This piece bolts a small servo motor to its machine and carries the front bearing. Datum: flange face, z = 0, z rearward, shaft axis; places are (across, up) in mm.

- Machine: 55 square flange, spigot 40 j6 standing 2.5 forward, four M5 screws on a 63 circle at 45°.
- Bearing: 28 outside, with rubbing lip seals that keep splash and oil out at the shaft, z = 11 to 19, sliding; a wave spring 27.6/21 fills z = 9 to 11 and pushes it rearward with up to 90 N.
- Stator: face at z = 26, 55 square with corners notched to 35.4 flats. Its 50 bore is 3 deep; an O-ring needs the last 1.2.
- Four M3 screws, at (-24, 14) and its quarter turns, enter 10.5; a 3 mm spring pin at (24, 14) enters 4.
- Winding: keep radius 18 to 23.2 clear behind z = 18.5.

The bearing brings 220 N, the motor 3.4 Nm. Splash and oil outside. 15,000 a year.

The shield has to hold a bearing, a spigot and a stator register on one axis, so those faces are turned. The rest can stay as cast. At 15,000 a year that means die-cast A380 with 0.5 mm of stock on the turned faces and 0.5° of draft.

The flange is a full square 10 mm thick. Behind it the body takes the stator's notched outline, which leaves room for the M5 screws. A lip with a 22 mm hole, from z = 7 to 9, backs the wave spring. Ahead of it lies a 30 mm recess. The bearing seat sits in a hub with about 3 mm of wall; 220 N on 28 x 8 mm is only 1 MPa.

The pocket round the hub runs forward to z = 3, deeper than the winding needs, which saves metal and keeps the walls even. The register is 49.9 mm across and 1.8 mm long, so 1.2 mm remains for the O-ring. The M3 threads run 1 mm past the screws' tips.

CAD program (CadQuery, mm):

```python
"""Front shield."""

from math import cos, radians, sin, tan
import cadquery as cq

STOCK = 0.5
CAST_R = 0.6  # inside corners as cast
PITCH = {2: 0.4, 2.5: 0.45, 3: 0.5}
THREAD_LEAD = 2  # pitches of thread past a screw's tip, and of drilled hole past the thread
DRILL_POINT = 140
SQUARE, FLAT, RELIEF_R, RELIEF_LEAN = 55, 36, 4.5, 0.3
HALF = SQUARE / 2
SPIGOT_D, SPIGOT_H, MOUNT_CIRCLE, MOUNT_D, EAR_T = 40, 2.5, 63, 5.8, 10
SHIELD_L, SHIELD_DRAFT = 26, 0.5
MOUTH_D, RECESS_D, RECESS_L = 31.5, 30, 7
LIP_D, LIP_T = 22, 2  # the lip that backs the wave spring
FRONT_BEARING = (12, 28, 8)
WAVE_SPRING_X = RECESS_L + LIP_T
FRONT_WALL_T, FRONT_HUB_L, EAR_EDGE_R = 3, 20.2, 1
REGISTER_D, REGISTER_PLAY, REGISTER_L, ROOM_R = 50, 0.1, 1.8, 23.5
SHEET_T = 0.5
SHEETS = 96
END_SHEETS = 6
STACK_L, END_L = SHEETS * SHEET_T, END_SHEETS * SHEET_T
STACK_X = SHIELD_L + END_L
BOND_AT = (24, 14)
BOND_D = 3
BOND_REACH = 4
REAR_X = STACK_X + STACK_L + END_L
TIE_AT = (-24, 14)
TIE_SEAT_Z = 25.5
TIE_L = 90


def turned(point, angle):
    """A point (x, y), turned about the origin."""
    x, y = point
    c, s = cos(radians(angle)), sin(radians(angle))
    return x * c - y * s, x * s + y * c


def mirrored(corners):
    """The corners of one side, and back along their mirror image in Y."""
    return [*corners, *[(x, -y, *radius) for x, y, *radius in reversed(corners)]]


def quartered(corners):
    """The corners of the first quadrant, mirrored into the other three."""
    return mirrored([*corners, *[(-x, y, *radius) for x, y, *radius in reversed(corners)]])


def outline(*corners):
    """A closed outline through corners (x, y) or (x, y, radius)."""
    points = [corner[:2] for corner in corners]
    sketch = cq.Sketch().polygon([*points, points[0]])
    for x, y, radius in (corner for corner in corners if len(corner) == 3):
        sketch = sketch.vertices(cq.selectors.NearestToPointSelector((x, y, 0))).fillet(radius).reset()
    return sketch


def revolved(*corners):
    """A half section (r, z), revolved about Z."""
    return cq.Workplane("XZ").placeSketch(outline(*corners)).revolve(360, (0, 0, 0), (0, 1, 0))


def inside(contour):
    """The solid between a contour and the axis."""
    return revolved((0, contour[0][1]), *contour, (0, contour[-1][1]))


def cast_spigot(r, face, tip):
    """A spigot as cast on a face, with stock, draft and a fillet at its root."""
    rim, root = r + STOCK, face + (1 if tip < face else -1)
    return inside([(rim, tip), (rim + 0.15, face, CAST_R), (rim + 1.2, face), (rim + 1.2, root)])


def thread_depths(d, engaged):
    """How deep a blind hole is tapped and drilled for a screw that goes so far in."""
    tapped = engaged + THREAD_LEAD * PITCH[d]
    return tapped, tapped + THREAD_LEAD * PITCH[d]


def tapped_hole(d, engaged):
    """A blind tapped hole, from the origin down."""
    tapped, drilled = thread_depths(d, engaged)
    core = (d - PITCH[d]) / 2
    return revolved((0, 0), (d / 2, 0), (d / 2, -tapped), (core, -tapped), (core, -drilled),
                    (0, -drilled - core / tan(radians(DRILL_POINT / 2))))


def drilled_hole(d, depth):
    """A blind hole with its drill's point, from the origin down."""
    return revolved((0, 0), (d / 2, 0), (d / 2, -depth), (0, -depth - d / 2 / tan(radians(DRILL_POINT / 2))))


BODY_CORNERS = quartered([(HALF, FLAT / 2 - RELIEF_LEAN, 1), (FLAT / 2, FLAT / 2, RELIEF_R), (FLAT / 2 - RELIEF_LEAN, HALF, 1)])
TIES = [turned(TIE_AT, 90 * k) for k in range(4)]
REGISTER_R, REGISTER_END = (REGISTER_D - REGISTER_PLAY) / 2, SHIELD_L + REGISTER_L
SPIGOT_CONTOUR = [(SPIGOT_D / 2 - 0.5, -SPIGOT_H), (SPIGOT_D / 2, 0.5 - SPIGOT_H), (SPIGOT_D / 2, 0), (42, 0)]
RECESS_CONTOUR = [(MOUTH_D / 2, -SPIGOT_H), (MOUTH_D / 2, -1), (RECESS_D / 2, 0), (RECESS_D / 2, RECESS_L), (LIP_D / 2 - 1, RECESS_L)]
REGISTER_CONTOUR = [(REGISTER_R - 0.25, REGISTER_END), (REGISTER_R, REGISTER_END - 0.5), (REGISTER_R, SHIELD_L), (46, SHIELD_L)]
FRONT_SEAT_R = FRONT_BEARING[1] / 2
FRONT_SEAT_CONTOUR = [(FRONT_SEAT_R + 0.5, FRONT_HUB_L), (FRONT_SEAT_R, FRONT_HUB_L - 0.5),
                      (FRONT_SEAT_R, WAVE_SPRING_X), (LIP_D / 2, WAVE_SPRING_X), (LIP_D / 2, RECESS_L - 1)]
TIE_ENGAGED = TIE_L - (REAR_X + TIE_SEAT_Z - SHIELD_L)


def front_shield_casting():
    front, rear = -SPIGOT_H - STOCK, REGISTER_END + STOCK
    seat_r = FRONT_SEAT_R - STOCK
    base = cq.Workplane("XY", origin=(0, 0, -STOCK))
    ears = (
        base.placeSketch(cq.Sketch().rect(SQUARE, SQUARE).vertices().fillet(2).reset())
        .extrude(EAR_T + STOCK, taper=SHIELD_DRAFT)
        .faces(">Z").edges().fillet(EAR_EDGE_R)
    )
    body = (
        cq.Workplane("XY", origin=(0, 0, -STOCK))
        .placeSketch(outline(*BODY_CORNERS))
        .extrude(SHIELD_L + 2 * STOCK, taper=SHIELD_DRAFT)
    )
    # Shaft recess, lip, bearing seat and the pocket round the hub
    hollow = inside([
        (RECESS_D / 2 - STOCK + 0.2, front), (RECESS_D / 2 - STOCK - 0.2, RECESS_L - STOCK, CAST_R),
        (LIP_D / 2 - STOCK - 0.15, RECESS_L - STOCK), (LIP_D / 2 - STOCK, WAVE_SPRING_X + STOCK),
        (seat_r - 0.2, WAVE_SPRING_X + STOCK, CAST_R), (seat_r + 0.2, FRONT_HUB_L),
        (17, FRONT_HUB_L, 0.8), (17.6, FRONT_WALL_T, 1), (ROOM_R - 0.6, FRONT_WALL_T, 1), (ROOM_R, rear)])
    mounts = (
        cq.Workplane("XY", origin=(0, 0, -STOCK))
        .polarArray(MOUNT_CIRCLE / 2, 45, 360, 4)
        .eachpoint(cq.Solid.makeCone(MOUNT_D / 2 - 0.4, MOUNT_D / 2 - 0.15, EAR_T + STOCK), True)
    )
    return (
        ears.union(body)
        .union(cast_spigot(SPIGOT_D / 2, -STOCK, front))
        .union(cast_spigot(REGISTER_R, SHIELD_L + STOCK, rear))
        .cut(hollow)
        .cut(mounts)
    )


mount_holes = (
    cq.Workplane("XY")
    .polarArray(MOUNT_CIRCLE / 2, 45, 360, 4)
    .circle(MOUNT_D / 2)
    .extrude(EAR_T + 1, both=True)
)
tie_holes = (
    cq.Workplane("XY", origin=(0, 0, SHIELD_L))
    .pushPoints(TIES)
    .eachpoint(tapped_hole(3, TIE_ENGAGED).val(), True)
)

shield = (
    front_shield_casting()
    .cut(revolved((0, -SPIGOT_H), *SPIGOT_CONTOUR, (42, -5), (0, -5)))
    .cut(revolved((0, REGISTER_END), *REGISTER_CONTOUR, (46, 35), (0, 35)))
    .cut(inside(RECESS_CONTOUR))
    .cut(inside(FRONT_SEAT_CONTOUR))
    .cut(mount_holes)
    .cut(tie_holes)
    .cut(drilled_hole(BOND_D, BOND_REACH + 1).translate((*BOND_AT, SHIELD_L)))
)

result = shield
```
